A computer's cooler stands up through the lid of its box on a forest drone, and water dripping on the lid must not run down past it. Please design what closes that gap.

Take the cooler's axis as datum. Its base is 86 mm square with nearly sharp corners and upright sides. The lid has a recess around it, open from below: 90.2 mm square with 2 mm corner radii, and 3 mm deep. The lid is lowered over the cooler from above, and comes off again for service. The cooler runs warm and shakes a little with the rotors. It must not be pushed off centre. Fifty are needed a year.

The gap is (90.2 − 86) / 2 = 2.1 mm all round. The seal has to slide over the cooler's sides each time the lid goes on, so it must be soft. Closed-cell foam does that without soaking up water.

I make it a square frame, 3 mm wide and 3 mm thick. It fills the recess to its full depth, and its outside matches the recess at 90.2 mm with 2 mm corners. Its inside is 84.2 mm, so the cooler presses it by 0.9 mm on each side, 30% of its width. Equal squeeze on all four sides keeps the cooler centred.

It is laser-cut in one piece from 3 mm sheet, so there is no joint at a corner to leak. It is bonded into the lid and comes away with it.

The part in CadQuery (millimetres):

```python
"""Cooler seal. Closed-cell foam between the lid and the cooler's base."""

import cadquery as cq

COOLER_SIDE = 86
SEAL_T = 3
SEAL_W = 3
SEAL_SQUEEZE = 0.9
SEAL_SIDE = COOLER_SIDE + 2 * (SEAL_W - SEAL_SQUEEZE)


def slab(length, width, radius, z0, z1):
    """A block with round upright corners."""
    return (
        cq.Workplane("XY", origin=(0, 0, z0))
        .rect(length, width)
        .extrude(z1 - z0)
        .edges("|Z")
        .fillet(radius)
    )


seal = slab(SEAL_SIDE, SEAL_SIDE, 2, 0, SEAL_T).cut(
    slab(SEAL_SIDE - 2 * SEAL_W, SEAL_SIDE - 2 * SEAL_W, 0.5, 0, SEAL_T)
)

result = seal
```
